- The lower cover of a robot's head, round the quill. Datum: quill axis, z 0 at the lower edge of a coloured band, x toward the arm.
- Band: a hoop 5 mm high, Ø96 inside, Ø101 outside, open over 45° toward the arm, that rests on this cover. The head's upper cover comes down onto the band.
- Fixing: a metal sleeve, Ø57, ends at z -45.5 with three M3 threads on Ø50, one of them toward the arm.
- Inside: a Ø72 flange with screw heads down to z -22, and a ball screw's bearing boss, Ø30, at x 46 down to z -9.
- A Ø38 rubber ring stands out of the sleeve's Ø41 mouth down to z -49. A Ø38 collar on the quill can press it up to z -46.5.
- The arm's rounded end, R31 about x 101, stands at x 70, its underside at z -44; from z -41.5 up it leans away by 1°. No gap should show there.
- The head swings over the robot's base, whose top is at z -51.
- Hand knocks only; indoors; visible. 600 a year.

This is a visible shell with a step, a snout and a lug, and 600 a year carry a mould for it. PC-ABS takes knocks and needs no paint. The wall is mostly 2.5 mm, with draft along the quill's axis, so the mould opens straight.

The shape follows what is inside. The upper part, 99 mm narrowing to 92, clears the flange. Its step at z -27 leaves 2.5 mm under the screw heads. Below it a 64 mm snout closes round the sleeve and ends at z -48, 3 mm above the base.

Three countersunk screws in the snout's floor hold it, and a 41 mm hole leaves room for the rubber ring and the quill's collar. A lug 36 mm wide reaches to x 69.7 in its middle at z 0, and down level with the arm's underside. It also houses the ball screw's boss.

The lug's end is hollowed to follow the arm's: R31.3 about x 101 at z 0, widening downward by 1°. A flat end would leave a gap that shows, because the arm's is round and both have draft: they would stand 1.0 mm apart in the middle and 4.6 mm where the lug's corners begin. The hollow leaves an even joint of 1.0 mm as far as the lug's rounded corners. These reach to x 74.6 at z 0, well past the arm's tip at x 70, so the joint can't be seen through from the side. The wall behind the hollow is 2.5 mm too. The cover still goes on from below, as the hollow's narrowest place, R31.3, passes the arm's widest, R31.

On top, a 7 mm high spigot, 95.4 mm across, centres the band and reaches into the upper cover. The lug rises with it through the band's opening.

The model, in build123d:

```python
"""Nose cover."""

import functools
import math
from build123d import *

DRAFT = 1
CORE_DRAFT = 1.5
CLEAR = {2.5: 2.9, 3: 3.4, 4: 4.5, 5: 5.5, 8: 9}  # ISO 273 medium
SUNK = 2.24  # ISO 10642 head, times the thread


def polar(r, angle, about=(0, 0)):
    return about[0] + r * math.cos(math.radians(angle)), about[1] + r * math.sin(math.radians(angle))


def bolt_circle(d, count, start=0):
    return [polar(d / 2, start + k * 360 / count) for k in range(count)]


def corners(x, y, about=(0, 0)):
    return [(about[0] + i * x, about[1] + j * y) for i, j in ((1, 1), (-1, 1), (-1, -1), (1, -1))]


BUFFER_ROOM = 41
NOSE_D = (99, 92)
NOSE_H = 27
SNOUT_D = 64
SNOUT_H = 48
LUG_X = 75.4  # before its end is hollowed
ARM_END, ARM_ROOM = (101, 0), 62.6  # middle of the arm's rounded end, and the hollow's diameter round it at z 0
LUG_HALF = 18
LUG_DROP = 44
NOSE_SPIGOT, NOSE_SPIGOT_H, NOSE_SCREWS, COVER_WALL = 95.4, 7, bolt_circle(50, 3), 2.5
UP = (Align.CENTER, Align.CENTER, Align.MIN)
CENTRE = [(0, 0)]


def rise(length, angle=DRAFT):
    return length * math.tan(math.radians(angle))


def disc(d, z0, z1, at=CENTRE, mode=Mode.ADD):
    with Locations(*[(x, y, min(z0, z1)) for x, y in at]):
        Cylinder(d / 2, abs(z1 - z0), align=UP, mode=mode)


def cone(d0, z0, d1, z1, at=CENTRE, mode=Mode.ADD):
    (z0, d0), (z1, d1) = sorted(((z0, d0), (z1, d1)))
    with Locations(*[(x, y, z0) for x, y in at]):
        Cone(d0 / 2, d1 / 2, z1 - z0, align=UP, mode=mode)


def boss(d, top, foot, at=CENTRE, angle=CORE_DRAFT, mode=Mode.ADD):
    """A cast or moulded boss that widens from its top to its foot."""
    cone(d, top, d + 2 * rise(abs(top - foot), angle), foot, at, mode)


def section(*points):
    """Half a section to revolve: corners (diameter, z), with a chamfer or, if negative, a radius after them."""
    with BuildSketch(Plane.XZ) as half:
        Polygon(*[(p[0] / 2, p[1]) for p in points], align=None)
        for d, z, size in [p for p in points if len(p) == 3]:
            corner = half.vertices().sort_by_distance((d / 2, z, 0))[0]
            chamfer(corner, size) if size > 0 else fillet(corner, -size)
    return half.sketch


def outline(*circles, z=0):
    """The outline that is stretched round circles (x, y, r), listed anticlockwise."""
    after = circles[1:] + circles[:1]
    ways = [math.degrees(math.atan2(b[1] - a[1], b[0] - a[0]) - math.acos((a[2] - b[2]) / math.dist(a[:2], b[:2]))) for a, b in zip(circles, after)]
    with BuildSketch(Plane.XY.offset(z)) as plan:
        with BuildLine():
            for k, (a, b) in enumerate(zip(circles, after)):
                CenterArc(a[:2], a[2], ways[k - 1], (ways[k] - ways[k - 1]) % 360)
                Line(polar(a[2], ways[k], a), polar(b[2], ways[k], b))
        make_face()
    return plan.sketch


def oblong(size, r, about=(0, 0), z=0):
    return outline(*[(x, y, r) for x, y in corners(size[0] / 2 - r, size[1] / 2 - r, about)], z=z)


def level(shape, z):
    """The edges that lie wholly at one height."""
    return [e for e in shape.edges() if all(abs((e @ t).Z - z) < 1e-3 for t in (0, 0.3, 0.7, 1))]


@functools.cache
def nose_body(wall=0):
    """The nose's outer body below the band, or with a wall the room inside it."""
    top, step, low = NOSE_D[0] - 2 * wall - (2 if wall else 0), wall - NOSE_H, wall - SNOUT_H
    snout = SNOUT_D - 2 * wall
    with BuildPart() as body:
        revolve(section((0, low), (snout - 2 * rise(step - low), low, -max(2 - wall, 0.8)), (snout, step, -1), (NOSE_D[1] - 2 * wall, step, -max(3 - wall, 1)), (top, 0), (0, 0)), Axis.Z)
        add(nose_lug(wall, wall - LUG_DROP))
    return body.part


def lug_outline(wall):
    return oblong((LUG_X - wall, 2 * (LUG_HALF - wall)), 3.5 - wall, ((LUG_X - wall) / 2, 0))


def nose_lug(wall, end, angle=DRAFT):
    """The lug from z 0 to one end, or with a wall the room inside it; it is hollowed to follow the arm."""
    with BuildPart() as lug:
        extrude(lug_outline(wall), amount=end, taper=angle)
        if end < 0:
            fillet(level(lug, end), 1.5 if not wall else 0.6)
        boss(ARM_ROOM + 2 * wall, 0, 2 * end, [ARM_END], angle, Mode.SUBTRACT)  # runs out beyond the end
    return lug.part


@functools.cache
def nose_collar():
    """What stands above the band's seat and reaches into the head cover."""
    inside = NOSE_D[0] - 2 * COVER_WALL - 2
    with BuildPart() as collar:
        cone(NOSE_SPIGOT, 0, NOSE_SPIGOT - 2 * rise(NOSE_SPIGOT_H), NOSE_SPIGOT_H)
        add(nose_lug(0, NOSE_SPIGOT_H))
        boss(inside, 0, NOSE_SPIGOT_H, CENTRE, DRAFT, Mode.SUBTRACT)
        add(nose_lug(COVER_WALL, NOSE_SPIGOT_H, -DRAFT), mode=Mode.SUBTRACT)
    return collar.part


def nose_holes():
    low = -SNOUT_H
    with BuildPart() as pins:
        boss(BUFFER_ROOM, low + COVER_WALL, low, CENTRE, DRAFT)
        disc(CLEAR[3], low, low + COVER_WALL, NOSE_SCREWS)
        cone(SUNK * 3, low, 3, low + (SUNK * 3 - 3) / 2, NOSE_SCREWS)
    return pins.part


with BuildPart() as nose:
    add(nose_body())
    add(nose_body(COVER_WALL), mode=Mode.SUBTRACT)
    add(nose_collar())
    add(nose_holes(), mode=Mode.SUBTRACT)

result = nose.part
```
